This is the top of a slide's carriage, on which customers mount a nest for their parts. A robot picks from it at a taught height. Heights are from the slide's underside, x and y from the carriage's middle.
- Two side pads carry it: 84 mm long, 8 thick, from y 22.5 to 30.5 on each side, tops at 57, with M3 threads at (±37, ±26.5).
- Between them lies the slide's fixed cover, 43 wide and 590 long, held only at its ends, its crown at 56.5. The table must never rub on it.
- The top surface is at 80, flat and free of anything that stands proud. Customers drill and tap it for their nests, so leave at least 12 mm of metal.
- Load: 1 kg of nest and parts, and 100 N pressed down by the robot.
- 1,000 a year, dry, wiped daily.

Customers will tap this piece themselves, so it should be solid aluminium that cuts cleanly: 6061, milled from a block in two set-ups. An extrusion would still need both faces and all holes machined.

The heights leave 23 mm between pads and top. I use all of it over the pads and mill an arch 45 mm wide and 9 mm deep between them. That leaves 14 mm of metal for nest threads, and 9.5 mm of air over the cover, which may bow because it is held only at its ends. Without the arch the gap would be 0.5 mm. Over a 45 mm span, 100 N hardly bends 14 mm of aluminium.

In plan it is 86 x 61 mm: flush with the pads at the sides and 1 mm past them at each end. Four M3 screws go down into the pads, with their heads sunk 4 mm, below the surface. The top edge is chamfered 0.5 mm.

The model, in build123d:

```python
"""Slide table."""

from typing import NamedTuple
from build123d import *

UP = (Align.CENTER, Align.CENTER, Align.MIN)
DOWN = (Align.CENTER, Align.CENTER, Align.MAX)
PITCH = {3: 0.5, 4: 0.7, 5: 0.8, 6: 1, 8: 1.25}  # ISO 261 coarse threads
CLEAR = {3: 3.4, 4: 4.5, 5: 5.5, 6: 6.6, 8: 9}  # ISO 273 clearance holes
REAM_STOCK, REAM_PAST = 0.2, 0.6  # a reamed hole is drilled this much smaller and deeper
LEAD_IN = 0.5  # chamfer of the top edge


class Holes(NamedTuple):
    """Like holes in a face that looks along out, at that level. Spots are the other two coordinates, in the order x, y, z."""

    out: str
    level: float
    spots: list
    d: float
    depth: float
    tap: str = ""  # "blind" or "through"
    head: tuple = (0, 0)  # counterbore: diameter, depth
    sink: float = 0  # countersink diameter
    reamed: bool = False
    run_out: float = 3  # pitches that the core goes past a blind thread

    def places(self, lift=0.0):
        """A location over each hole, lift above the face, with z pointing out."""
        k, sign = "XYZ".index(self.out[1]), int(self.out[0] + "1")
        way = tuple(sign * (i == k) for i in range(3))
        return [Plane((*spot[:k], self.level + sign * lift, *spot[k:]), z_dir=way).location for spot in self.spots]

    def seats(self):
        """Where the screw heads bear."""
        return self.places(-self.head[1])


def grid(us, vs):
    return [(u, v) for u in us for v in vs]


def both(size):
    return -size, size


SLIDER_HALF = 22.5
PAD_THICK = 8
PAD_TOP = 57
TABLE_LENGTH, TABLE_TOP, TABLE_ARCH = 86, 80, 66
TABLE_SPOTS = grid(both(37), both(SLIDER_HALF + PAD_THICK / 2))
TABLE_HOLES = Holes("+Z", TABLE_TOP, TABLE_SPOTS, CLEAR[3], TABLE_TOP - PAD_TOP, head=(6, 4))


def drill(*groups):
    """Cuts the holes in the piece that is being built. A blind thread is drilled deeper by its run-out."""
    for holes in groups:
        with Locations(*holes.places()):
            Cylinder(holes.d / 2, holes.depth, align=DOWN, mode=Mode.SUBTRACT)
            if holes.tap == "blind":
                Cylinder((holes.d - PITCH[holes.d]) / 2, holes.depth + holes.run_out * PITCH[holes.d], align=DOWN, mode=Mode.SUBTRACT)
            if holes.reamed:
                Cylinder((round(holes.d) - REAM_STOCK) / 2, holes.depth + REAM_PAST, align=DOWN, mode=Mode.SUBTRACT)
            if holes.head[0]:
                Cylinder(holes.head[0] / 2, holes.head[1], align=DOWN, mode=Mode.SUBTRACT)
            if holes.sink:
                Cone(holes.d / 2, holes.sink / 2, (holes.sink - holes.d) / 2, align=DOWN, mode=Mode.SUBTRACT)


def rounded(size, corner, at=(0, 0)):
    with BuildSketch() as outline:
        with Locations(at):
            RectangleRounded(*size, corner)
    return outline.sketch


def table_outline():
    return rounded((TABLE_LENGTH, 2 * (SLIDER_HALF + PAD_THICK)), 1)


def way(frame, x=0, y=0, z=1):
    return [round(v, 6) + 0.0 for v in (frame * Pos(x, y, z)).position - frame.position]


with BuildPart() as table:
    extrude(Plane.XY.offset(PAD_TOP) * table_outline(), TABLE_TOP - PAD_TOP)
    chamfer(table.edges().group_by(Axis.Z)[-1], LEAD_IN)
    with Locations((0, 0, PAD_TOP)):
        Box(TABLE_LENGTH, 2 * SLIDER_HALF, TABLE_ARCH - PAD_TOP, align=UP, mode=Mode.SUBTRACT)
    drill(TABLE_HOLES)

result = table.part
```
